Inside the round battery housing of a seafloor lander, this part holds the control board and keeps the batteries away from the cap's connectors. Four are made a year.

Heights count from the cap's inner face, angles about the housing's axis.
- Bore: Ø98.
- Three M5 rods stand in the cap at radius 40.5, at 60°, 180° and 300°. They clamp the whole stack.
- Five connectors in the cap send leads in at radius 34. The leads need 35 mm of height to bend, and then a way to the board.
- Board: 60 x 96 mm, four holes on 52 x 88 mm for 2.9 mm tapping screws, parts up to 25 mm tall on its face.
- A Ø72 battery rests on the far end, and a second one follows it. A lead from the second comes back along the wall at 240°.
- Height available: 165 mm.
- Load: the clamping, and 23 N along the axis from 2.3 kg of batteries when the housing is stood on its cap for service.
- Dry air inside.

Columns, a board wall, screw bosses and wire ways in one piece would mean several machined parts and their joints. Four a year don't pay for a mould either, so I print it in PA12 powder, which needs no supports.

Three Ø11 columns, 150 mm long, slide over the rods through 5.5 mm holes and take the clamping straight to the cap. The batteries add only 23 N over 3 × 71 mm², or 0.1 MPa.

Two 4 mm discs of Ø97 centre the part with half a millimetre all round. The first starts at 40 mm, which leaves the leads their room. The second ends flush with the columns and carries the battery.

Between them stands a 4 mm wall, just off centre, so that the board's face has about 30 mm in front of it. Four 5 mm bosses with 2.2 mm pilot holes hold the board. A 44 x 18 mm slot through both discs passes the leads, and an 8 mm hole at 240° passes the battery lead.

The part in FreeCAD (millimetres):

```python
"""Main carrier."""

import math
import FreeCAD as App
import Part
from FreeCAD import Vector

clear = {3: 3.4, 4: 4.5, 5: 5.5, 6: 6.6, 8: 9, 10: 11}  # clearance holes, ISO 273 medium
carrier_deck, carrier_h, carrier_t, column_d, column_angles, web_x, boss_h = 40, 150, 4, 11, (60, 180, 300), 2, 5
board_size = (60, 96)
board_edge = 4
board_z = 95
wire_hole = 8
main_bore = 100
main_rod_r = 40.5


def polar(r, angle):
    return Vector(r * math.cos(math.radians(angle)), r * math.sin(math.radians(angle)), 0)


def circle_of(r, angles):
    return [polar(r, a) for a in angles]


def grid(w, h):
    return [(sx * w / 2, sy * h / 2) for sx in (-1, 1) for sy in (-1, 1)]


def board_holes(size):
    return grid(*[side - 2 * board_edge for side in size])


def board_bosses(part, size, face_x, z):
    """Four bosses on a web's -X face, with pilot holes for 2.9 mm tapping screws."""
    places = [Vector(face_x - boss_h, y, z + dz) for y, dz in board_holes(size)]
    bosses = [Part.makeCylinder(3.5, boss_h, place, Vector(1, 0, 0)) for place in places]
    pilots = [Part.makeCylinder(2.2 / 2, boss_h + carrier_t, place, Vector(1, 0, 0)) for place in places]
    return part.fuse(bosses).removeSplitter().cut(pilots)


bore = main_bore
rod_r = main_rod_r

decks = [Part.makeCylinder(bore / 2 - 1.5, carrier_t, Vector(0, 0, z)) for z in (carrier_deck, carrier_h - carrier_t)]
columns = [Part.makeCylinder(column_d / 2, carrier_h, place) for place in circle_of(rod_r, column_angles)]
rod_holes = [Part.makeCylinder(clear[5] / 2, carrier_h, place) for place in circle_of(rod_r, column_angles)]
web = Part.makeBox(carrier_t, board_size[0], carrier_h - carrier_deck, Vector(web_x, -board_size[0] / 2, carrier_deck))

p = decks[0].multiFuse(decks[1:] + columns + [web]).removeSplitter()
p = p.cut(rod_holes)
p = board_bosses(p, board_size, web_x, board_z)

# wire ways
slot_x, slot_r = -17, 18 / 2
slot_y = 44 / 2 - slot_r
a = Vector(slot_x + slot_r, -slot_y, 0)
b = Vector(slot_x + slot_r, slot_y, 0)
c = Vector(slot_x - slot_r, slot_y, 0)
d = Vector(slot_x - slot_r, -slot_y, 0)
slot = Part.Wire([
    Part.LineSegment(a, b).toShape(),
    Part.Arc(b, Vector(slot_x, slot_y + slot_r, 0), c).toShape(),
    Part.LineSegment(c, d).toShape(),
    Part.Arc(d, Vector(slot_x, -slot_y - slot_r, 0), a).toShape(),
])
wire_ways = [
    Part.Face(slot).extrude(Vector(0, 0, carrier_h)),
    Part.makeCylinder(wire_hole / 2, carrier_h, polar(bore / 2 - 7, 240)),
]
p = p.cut(wire_ways).removeSplitter()

result = p
Part.show(result)
```
